- Links an air cylinder to the yoke that grips a wafer, and carries the grip spring's force. The yoke has its own guides.
- Datum: front face of a 2.5 mm stop plate (3.4 mm hole), with the pusher fully forward. Behind the plate is the cylinder's rod, tapped M3 x 6 deep.
- Yoke: rear face at 39; an M3 screw reaches 5.2 mm back from there.
- Fixed guide block around the rod: a 6.5 mm hole from 1 to 2.5, then a 9 mm well, open at 26.
- Spring in the well: 8.5 mm outside, 6.9 mm inside, from 4.5 to 25.5. It pushes the rod forward with 8 N, rising to 14 N.
- Travel: 8 mm back. Cylinder pull: up to 30 N.
- Spring dust must stay in the well; wafers are close by.
- 300 a year.

The rod must push, pull, hold the spring and close its well, all on one axis, so it is a turned part.

A 6 mm stem passes the 6.5 mm hole without touching, since the yoke is guided elsewhere. From 25.5 mm on it thickens to a plunger of 8.4 mm. This bears on the spring and fills the 9 mm well to within 0.3 mm all round. Fully forward it still reaches 0.5 mm into the mouth, so only that narrow ring stays open at the front. A 6.8 mm pilot, 2 mm long, centres the spring.

The rear end is an M3 stud with a 2.2 mm relief, the weakest section at 3.8 mm². Tightened to 1 kN it sees 263 MPa, more than soft stainless bar stands, so I use aged 17-4PH. The 30 N pull adds only 8 MPa.

Spanner flats, 7 mm across, take up the last 4 mm at the front. With the rod fully back they stop 1 mm short of the well, and so never open a gap in it. The front thread is 7 mm deep.

The model, in OpenSCAD:

```openscad
// Push rod.

$fn = 96;
eps = 0.01;

THREAD_D = 3;  // M3
PITCH = 0.5;
RELIEF_D = 2.2;  // behind a turned M3 thread
RELIEF_W = 1.1;
PLATE_T = 2.5;
ROD_D = 6;
ROD_L = 39;
ROD_THREAD_L = PLATE_T + 5;
ROD_TAP_L = 7;
PLUNGER_D = 8.4;  // the rod's thick end, which shuts the spring in
PLUNGER_L = 13.5;
PLUNGER_FLATS = 7;
PLUNGER_FLATS_L = 4;
SPRING_PILOT_D = 6.8;
SPRING_PILOT_L = 2;

// A tapped hole and its tap drill, down from z = 0.
module blind_thread(size, pitch, depth) {
    translate([0, 0, -depth])
        cylinder(d = size, h = depth + eps);
    drill_depth = depth + 3 * pitch;
    translate([0, 0, -drill_depth])
        cylinder(d = size - pitch, h = drill_depth + eps);
}

// An M3 stud with its relief, from a shoulder at z = 0 down to its end.
module stud(length) {
    core = RELIEF_D / 2;
    crest = THREAD_D / 2;
    rotate_extrude()
        polygon([
            [0, eps],
            [core, eps],
            [core, -RELIEF_W],
            [crest, -RELIEF_W],
            [crest, -length + crest - core],
            [core, -length],
            [0, -length]
        ]);
}

module rod() {
    difference() {
        union() {
            cylinder(d = ROD_D, h = ROD_L);
            translate([0, 0, ROD_L - PLUNGER_L - SPRING_PILOT_L])
                cylinder(d = SPRING_PILOT_D, h = PLUNGER_L + SPRING_PILOT_L);
            translate([0, 0, ROD_L - PLUNGER_L])
                cylinder(d = PLUNGER_D, h = PLUNGER_L);
        }
        for (side = [-1, 1])  // spanner flats
            translate([side * (PLUNGER_FLATS + PLUNGER_D) / 2, 0, ROD_L - PLUNGER_FLATS_L / 2 + eps / 2])
                cube([PLUNGER_D, PLUNGER_D, PLUNGER_FLATS_L + eps], center = true);
        translate([0, 0, ROD_L])
            blind_thread(THREAD_D, PITCH, ROD_TAP_L);
    }
    stud(ROD_THREAD_L);
}

rod();
```
